A line laser has to be held in a measuring camera so that its line keeps its place and its angle. Design the holder.

- Datum: the housing's floor below the holder's centre. y is the way the beam goes, z up.
- The laser is a brass cylinder, 16 mm in diameter, from y = -26 to 24, with its axis at x = 0, z = 20.5. A flat on its top, 1 mm deep and 16 mm long, is centred at y = 0 and sets the line's angle.
- The floor has M3 threads at x = ±14, y = 0, and 3 mm dowels at x = ±14, y = 6, standing 5 mm high.
- The lid's underside is at z = 43. All screws must be reached from that side.
- The laser gives off up to 1.25 W, which must flow into the floor.
- No bright surfaces near the beam; ten a year.

A solid block does all of this: it holds the laser, locates it and carries its heat to the floor. It is 6061-T6, 40 × 20 × 35 mm.

The laser slides into a 16 mm H7 bore at z = 20.5. An M4 set screw from above presses on the flat, which fixes both the line's angle and the laser's place along the bore.

Two M3 screws go down through the full height at x = ±14, with 4.3 mm of metal between them and the bore, and as much outside. With the block's top at z = 35, their 3 mm heads stay below the lid.

In the underside, a hole and a slot 6.5 mm deep take the dowels, so the block goes back where it was.

It is milled in four set-ups, reamed, and anodised black.

CAD program (build123d, mm):

```python
"""Laser mount."""

from build123d import *

CLEAR = {3: 3.4, 4: 4.5, 5: 5.5, 6: 6.6, 8: 9, 10: 11, 12: 13.5}  # ISO 273, medium
OPTICS_DOWEL = (3, 10)
DOWEL_FIT, DOWEL_SLOT = 0.02, 2  # so much tight in one piece and free in the other; a slot is so much longer than its pin
HOUSING_FLOOR = 9
PIN_HOLE = 6.5
OPTICS_Z = 29.5
LASER = (16, 50, 32)  # diameter, length, depth of its rear end below the camera's top (not used here)
LASER_MOUNT = (40, 20, 35)
LASER_MOUNT_SCREWS = 28
LASER_PIN_Y = 6
UP_FROM = (Align.CENTER, Align.CENTER, Align.MIN)
SIDES = (1, -1)


def at(origin, z=(0, 0, 1), x=None):
    """A place: where the piece's origin lies, and where its z and x point."""
    return Location(Plane(origin, x_dir=x, z_dir=z))


def dowel_slot(dowel, spot, longer=DOWEL_SLOT):
    """The sketch of a slot along x, in which a dowel is free."""
    with BuildSketch() as slot:
        with Locations(spot):
            SlotCenterToCenter(longer, dowel[0] + DOWEL_FIT)
    return slot.sketch


LASER_PINS = [(s * LASER_MOUNT_SCREWS / 2, LASER_PIN_Y) for s in SIDES]

with BuildPart() as mount:
    Box(*LASER_MOUNT, align=UP_FROM)
    with Locations(at((0, LASER_MOUNT[1] / 2, OPTICS_Z - HOUSING_FLOOR), (0, 1, 0))):
        Hole(LASER[0] / 2)  # H7
    with Locations(*[(s * LASER_MOUNT_SCREWS / 2, 0, LASER_MOUNT[2]) for s in SIDES]):
        Hole(CLEAR[3] / 2)
    with Locations((0, 0, LASER_MOUNT[2])):
        Hole(4 / 2, LASER[0] / 2)  # M4, for the set screw
    with Locations(at((*LASER_PINS[0], 0), (0, 0, -1))):
        Hole((OPTICS_DOWEL[0] + DOWEL_FIT) / 2, PIN_HOLE)
    extrude(dowel_slot(OPTICS_DOWEL, LASER_PINS[1]), amount=PIN_HOLE, mode=Mode.SUBTRACT)

result = mount.part
```
